Rimless glasses hang everything on their lenses. This is the lens on the right as seen from the front. Datum: the nose hole's centre on the front surface; x outboard, y back.

- It is clear, without optical power, at least 50 x 30 mm, at most 6.5 g, with an edge that catches the light.
- Three fixings pass through it: one at the datum and two at x = 47.1, y = 5.6, which are 2.6 above and below. The outer pair's axes turn 13.6 degrees, square to the surface there.
- Each fixing has a nylon bush: sleeve 2.0 across and 2.3 long, which must not stand out behind, and a 3.2 flange in front.
- The bridge's lug, 1.08 wide, reaches in from the nose side to x = -3.3, level with the datum. The bridge's bar ends at x = -5.3.
- The temple puts 161 N mm of bending into the outer pair; handling puts 109 N mm of turning on the nose fixing.
- 100,000 a year.

Polycarbonate is light and tough round holes: at 55 x 36 and 2.5 thick the lens weighs about 5.4 g, where glass would weigh 11. The thickness also keeps the 2.3 sleeve inside.

The outer fixings set the curve. An axis turned 13.6 degrees at 47.1 out means a radius of 47.1 / sin 13.6° = 200, so both faces are spheres about one centre and the wall is even.

The blank is injection moulded, then drilled and notched, and hard coated. Holes are 2.1 for the 2.0 bushes, because polycarbonate cracks round a tight fit and the coat takes some of the room. The notch is 1.2 wide with a round end, which avoids sharp corners, and leaves 2.05 of plastic beside the nose hole. It holds the lug closely, so the lens cannot swing on one stud.

Facets 1.5 wide in front and 2 wide behind catch the light.

The model, in CadQuery:

```python
"""Right lens. x runs from the middle of the bridge, so the brief's datum is at x = 13.5; y runs back and z up from the datum."""

from math import asin, degrees, hypot, sqrt
import cadquery as cq

LENS_OUTLINE = [(9.2, 11.3), (37, 13.8), (61.9, 13.4), (63.9, -3), (62.4, -20.7), (37, -22.5), (10.6, -21.2), (8.5, -3)]  # corner, crown, corner, ...
LENS_CORNER = 3.5
FRONT_FACET, BACK_FACET = (1.5, 1.1), (2, 0.7)  # wide, deep
LENS_R, LENS_T = 200, 2.5  # base curve and thickness
NOSE_X, STUD_SPAN, STUD_PITCH = 13.5, 47.1, 5.2
NOTCH_X, NOTCH_W = 10.4, 1.2  # takes the bridge's lug
LENS_HOLE = 2.1  # clears the bush after the hard coat: polycarbonate cracks round a tight fit
WRAP = degrees(asin(STUD_SPAN / LENS_R))
FACET_START = (59.8, -21)  # x, z where the lower crown meets its outer corner


def outer_mount(side):
    """On the lens's front between the outer studs, y square into the lens. side: 1 right, -1 left."""
    centre = cq.Location((side * NOSE_X, LENS_R, 0), (0, 0, 1), side * WRAP)
    return centre * cq.Location((0, -sqrt(LENS_R**2 - (STUD_PITCH / 2) ** 2), 0))


def lens_seats(side):
    """The three holes on the lens's front, z out of the lens: nose, upper outer, lower outer."""
    outer = [outer_mount(side) * cq.Location((0, 0, z)) for z in (STUD_PITCH / 2, -STUD_PITCH / 2)]
    outward = cq.Location((0, 0, 0), (1, 0, 0), 90)
    return [place * outward for place in (cq.Location((side * NOSE_X, 0, 0)), *outer)]


def facet_order(edge):
    """Sorts a rim's edges by how near they start to FACET_START, the longer first."""
    start = edge.startPoint()
    return round(hypot(start.x - side * FACET_START[0], start.z - FACET_START[1])), -edge.Length()


def facet(body, end, width, depth):
    """Chamfer the rim of a spherical face, width along the sphere and depth down the edge of the lens."""
    solid = body.solids().val()
    # the rim is one smooth loop: its first edge sets where the facet starts and which face takes the first length
    rim = sorted(cq.Workplane(obj=solid).faces("%SPHERE").faces(end).val().Edges(), key=facet_order)
    first = next(f for f in solid.Faces() if any(rim[0].isSame(e) for e in f.Edges()))
    lengths = (width, depth) if first.geomType() == "SPHERE" else (depth, width)
    return cq.Workplane(obj=solid.chamfer(*lengths, rim))


side = 1
machined = True

points = [(side * x, z) for x, z in LENS_OUTLINE + LENS_OUTLINE[:1]]
outline = cq.Sketch()
for k in range(0, len(LENS_OUTLINE), 2):
    outline = outline.arc(*points[k : k + 3])
outline = outline.assemble().vertices().fillet(LENS_CORNER).reset()

centre = cq.Workplane("XY", origin=(side * NOSE_X, LENS_R, 0))
lens = (
    cq.Workplane("XZ")
    .placeSketch(outline)
    .extrude(-LENS_R / 10)
    .union(cq.Workplane("XZ").placeSketch(outline).extrude(LENS_R / 10))
    .intersect(centre.sphere(LENS_R))
    .cut(centre.sphere(LENS_R - LENS_T))
)
lens = facet(lens, "<Y", *FRONT_FACET)
lens = facet(lens, ">Y", *BACK_FACET)

if machined:
    lens = lens.cut(cq.Workplane("XZ").slot2D(2 * NOTCH_X, NOTCH_W).extrude(2 * LENS_T, both=True))
    for seat in lens_seats(side):
        lens = lens.cut(cq.Workplane(cq.Plane(seat)).circle(LENS_HOLE / 2).extrude(2 * LENS_T, both=True))

result = lens
```
